Copper wires in a motor's stator slot must be kept from the stamped iron around them. Measured from the shaft's axis, the slot runs from radius 36.2, where it is 4.5 mm wide, to a round bottom of R3.5 at radius 49.5; its flanks open by 15°. The core is 100 mm long, with sharp edges at both ends. A separate closure will cover the mouth and slide in along the inside of the flanks. The motor runs on 200 V class supply, the winding may reach 120 °C, and everything is varnished in afterwards. 72,000 a year are needed, and each tenth of a millimetre costs room for copper.

Thin and tough is what the slot wants, so the liner is a 0.25 mm laminate: polyester film for voltage, faced with aramid paper for heat and to take varnish. It is rated for 155 °C, against 120 °C in the winding.

A rectangle is cut on a steel-rule die and formed hot into a U that follows the slot's round bottom. There are no sharp folds to crack, and no corners that wires can't fill. The legs run up both flanks to radius 36.2, the full depth of the slot, so the closure can lap them.

The liner is 105 mm long. It stands out 2.5 mm at each end of the core, which keeps the wires off the sharp edge where they bend away and lengthens the surface path to the iron.

The part in CadQuery (millimetres):

```python
"""Slot liner."""

from math import cos, radians, sin, tan
import cadquery as cq

SHEETS = 200
SHEET_T = 0.5
STACK_L = SHEETS * SHEET_T
SLOTS = 24
SLOT_SHOULDER = 36.2
SLOT_BOTTOM = 49.5
TOOTH_W = 5
SLOT_ANGLE = 360 / SLOTS
LINER_T, LINER_CUFF = 0.25, 2.5


def polar(radius, angle):
    return radius * cos(radians(angle)), radius * sin(radians(angle))


def rise(height, angle):
    """How far a drafted wall leans over its height."""
    return height * tan(radians(angle))


def slot_half(radius, inset=0):
    """Half the width of a slot between its parallel-sided teeth."""
    return rise(radius, SLOT_ANGLE / 2) - (TOOTH_W / 2 + inset) / cos(radians(SLOT_ANGLE / 2))


SLOT_CENTRE = (SLOT_BOTTOM + TOOTH_W / 2) / (1 + sin(radians(SLOT_ANGLE / 2)))  # of its round bottom
SLOT_R = SLOT_BOTTOM - SLOT_CENTRE


def slot_room(inset, start):
    """The slot from radius start to its bottom, smaller by inset at its flanks and bottom."""
    x, y = polar(SLOT_R - inset, 90 + SLOT_ANGLE / 2)
    return (
        cq.Workplane("XY")
        .moveTo(start, -slot_half(start, inset))
        .lineTo(SLOT_CENTRE + x, -y)
        .threePointArc((SLOT_BOTTOM - inset, 0), (SLOT_CENTRE + x, y))
        .lineTo(start, slot_half(start, inset))
        .close()
    )


LINER_FROM, LINER_L = SLOT_SHOULDER, STACK_L + 2 * LINER_CUFF  # its legs lap the closure

liner = (
    slot_room(0, LINER_FROM)
    .extrude(LINER_L)
    .cut(slot_room(LINER_T, LINER_FROM).extrude(LINER_L))
)

result = liner
```
